In the wrist of an underwater manipulator, seawater at 55 bar pushes a rack to and fro and so turns the hand 90° each way. The rack runs in a 25 mm stainless bore that crosses the pinion's axis 21 mm away. The stainless pinion has 14 teeth of module 2.5, a 25° pressure angle and a 24 mm face. Measured along the bore from the pinion's axis, the two cylinders begin at 26 mm on each side and end at flat floors at 97 mm; their 4 mm supply passages are centred at 94.5 mm. The rack must seal in both cylinders at every position, must not cover a passage, and is the end stop. Ten a year.

Rack and both pistons are one bar, so no joint has to carry the 5.5 MPa × 491 mm² = 2.7 kN. Phosphor bronze resists seawater and doesn't gall on the stainless bore and pinion. The bar is turned and milled flat, and its teeth are milled.

A quarter turn moves it 27.5 mm. The seal grooves lie 58 mm from the middle, so at the far end of travel each seal is still 30.5 mm out, inside its cylinder. The flat is 94 mm long, which lets the pinion's tips clear the full-round piston by about 0.8 mm, even at the stops. Eleven tooth gaps cover the travel and the mesh on either side.

Each end carries a nose, 12 mm across and 5 mm long. It meets the cylinder's floor while the piston's face is still 0.5 mm short of the passage, so water can always get behind the piston.

The part in CadQuery (millimetres):

```python
"""Rack. A piston at each end; its teeth point to X, with a gap in the middle."""

import math
import cadquery as cq

LEAD = 0.5  # chamfer round each piston's face
RUN = 0.05  # running clearance, off the shaft
MODULE = 2.5
PRESSURE_ANGLE = 25
BACKLASH = 0.15
PISTON_D, RACK_OFFSET, RACK_L, RACK_FLAT, RACK_GAPS = 25, 3.5, 128, 94, 11
RACK_NOSE = (12, 5)


def block(x, y, z):
    size = (x[1] - x[0], y[1] - y[0], z[1] - z[0])
    return cq.Workplane().box(*size, centered=False).translate((x[0], y[0], z[0]))


PISTON_SEAL, PISTON_GROOVE = 6, (21.9, 2.65)  # O-ring 21.5 x 2


def piston_groove(z, play=RUN):
    floor, (r, half) = PISTON_GROOVE[0] / 2, ((PISTON_D - play) / 2, PISTON_GROOVE[1] / 2)
    return [(r, z - half), (floor, z - half), (floor, z + half), (r, z + half)]


def rack_blank():
    r, half = (PISTON_D - RUN) / 2, RACK_L / 2
    nose, tip = RACK_NOSE[0] / 2, half + RACK_NOSE[1]
    end = [*piston_groove(half - PISTON_SEAL), (r, half - LEAD), (r - LEAD, half), (nose, half), (nose, tip), (0, tip)]
    points = [*end, *[(x, -z) for x, z in end[::-1]]]
    return cq.Workplane("XZ").polyline(points).close().revolve(360, (0, 0), (0, 1))


slope, tip, root = math.tan(math.radians(PRESSURE_ANGLE)), RACK_OFFSET + MODULE, RACK_OFFSET - 1.25 * MODULE
gap = lambda x: (math.pi * MODULE / 2 + BACKLASH) / 2 + (x - RACK_OFFSET) * slope

tooth_gap = (
    cq.Workplane()
    .polyline([(root, -gap(root)), (tip, -gap(tip)), (tip, gap(tip)), (root, gap(root))])
    .close()
    .extrude(PISTON_D, both=True)
    .val()
)
gaps = (
    cq.Workplane("XZ")
    .rarray(1, math.pi * MODULE, 1, RACK_GAPS)
    .eachpoint(lambda loc: tooth_gap.moved(loc), useLocalCoordinates=True)
)

result = (
    rack_blank()
    .cut(block((tip, PISTON_D), (-PISTON_D, PISTON_D), (-RACK_FLAT / 2, RACK_FLAT / 2)))
    .cut(gaps)
)
```
